A small motor sits in an open plastic cradle on a toy gearbox and must be kept from sliding out backwards. It should go on by hand and come off again to change the motor.

Measured from the motor's axis and its flat rear face:
- A round boss, 10 mm across and 2 long, stands on the rear face.
- The cradle's two flat sides lie 8.6 mm from the axis and end 13.8 mm ahead of the rear face.
- Behind them the motor's own flat sides are bare, 7.5 mm from the axis. Its rear edge is rounded by 0.8 mm.
- Each side has a hook 4 mm wide and 3 long. Its catching face is 19.2 mm ahead of the rear face, with a 1 mm lip whose underside is 9.8 mm from the axis.
- On one side two solder tags, 10.8 mm apart, stick out 2.8 mm ahead of the rear face. Nothing may touch them.
- The motor weighs 18 g and buzzes.
- 200,000 a year.

The strap has to stretch over two hooks and stay taut on a buzzing motor, so it is moulded in soft TPE as a U, with a slide in the mould for each hook window.

It is 1 mm thick, which fits the 1.2 mm under the hooks' lips. Each window's front edge lies 17.9 mm ahead of the motor's rear face, 1.3 short of the hook. Only 0.5 short would not keep the strap taut: behind the cradle its sides stand 1 mm off the motor, and its soft corners give. From the flat of the rear face to the window's edge it would measure 20.8 mm along the middle of its thickness, but drawn tight round the motor's edge the way to the hook is only 20.5, so 0.3 mm of slack could open. At 1.3 short, 20.0 mm of strap is stretched to 20.5, by 2.5 %, and takes up the play.

Along the motor it is 7 mm wide and passes between the solder tags with about 1.7 mm on each side. At the hooks it widens to 10 mm, because the 4.6 mm window would otherwise leave too little material beside it.

Behind the motor a ring, 13.6 mm outside and 10.2 inside, drops over the boss and stops the strap from slipping sideways.

The part in CadQuery (millimetres):

```python
"""Motor strap.

X runs backward along the motor's axis, and the motor's rear face lies at x = 50.8. The hooks are on the +Z and -Z sides.
"""

import math
import cadquery as cq

DRAFT = 0.6
LEAN = math.tan(math.radians(DRAFT))
BOX_FRONT = 25.8
BOX_W = 18.8
CRADLE_END, CRADLE_WALL, CRADLE_PLAY = 37, 1, 0.1
HOOK_X = 31.6
HOOK_L = 3
HOOK_W = 4
STRAP_T, STRAP_W, STRAP_PAD, STRAP_START, STRAP_RING, STRAP_BEND, STRAP_PULL = 1, 7, 10, 29.4, 13.6, 1, 1.3
MOTOR_FLATS = 15
MOTOR_L = 25
TAIL_D = 10

CRADLE_FLAT = MOTOR_FLATS / 2 + CRADLE_PLAY + CRADLE_WALL


def strap_profile(grow, start=STRAP_START):
    """The strap's U seen along Y: its inside, or grown by its thickness."""
    back = BOX_FRONT + MOTOR_L + grow
    near, far = (CRADLE_FLAT + grow + (CRADLE_END - x) * LEAN for x in (start, back))
    return (
        cq.Sketch()
        .polygon([(start, -near), (back, -far), (back, far), (start, near), (start, -near)])
        .vertices(">X")
        .fillet(STRAP_BEND + grow)
        .reset()
    )


STRAP_WINDOW = (HOOK_X + STRAP_PULL, HOOK_X + STRAP_PULL + HOOK_L + 1, -HOOK_W / 2 - 0.3, HOOK_W / 2 + 0.3)  # its front edge lies short of the hook by STRAP_PULL: 0.8 draws the side in to the motor, and 0.5 stretches it

back = BOX_FRONT + MOTOR_L
side = [(STRAP_START, STRAP_PAD / 2), (CRADLE_END + 2, STRAP_PAD / 2 - 0.2), (CRADLE_END + 4, STRAP_W / 2 + 0.2), (back + 2, STRAP_W / 2)]
outline = cq.Workplane("XY").polyline([(x, -y) for x, y in side] + side[::-1]).close().extrude(BOX_W, both=True)
inside = cq.Workplane("XZ").placeSketch(strap_profile(0)).extrude(STRAP_PAD, both=True)

ring = cq.Workplane("YZ", origin=(back, 0, 0)).circle(STRAP_RING / 2).extrude(STRAP_T)
tail_hole = cq.Workplane("YZ", origin=(back, 0, 0)).circle(TAIL_D / 2 + 0.1).extrude(STRAP_T)

x0, x1, y0, y1 = STRAP_WINDOW
window = cq.Workplane("XY").center((x0 + x1) / 2, (y0 + y1) / 2).rect(x1 - x0, y1 - y0).extrude(BOX_W, both=True)

strap = (
    cq.Workplane("XZ")
    .placeSketch(strap_profile(STRAP_T))
    .extrude(STRAP_PAD, both=True)
    .cut(inside)
    .intersect(outline)
    .union(ring)
    .cut(tail_hole)
    .cut(window)
)

result = strap
```
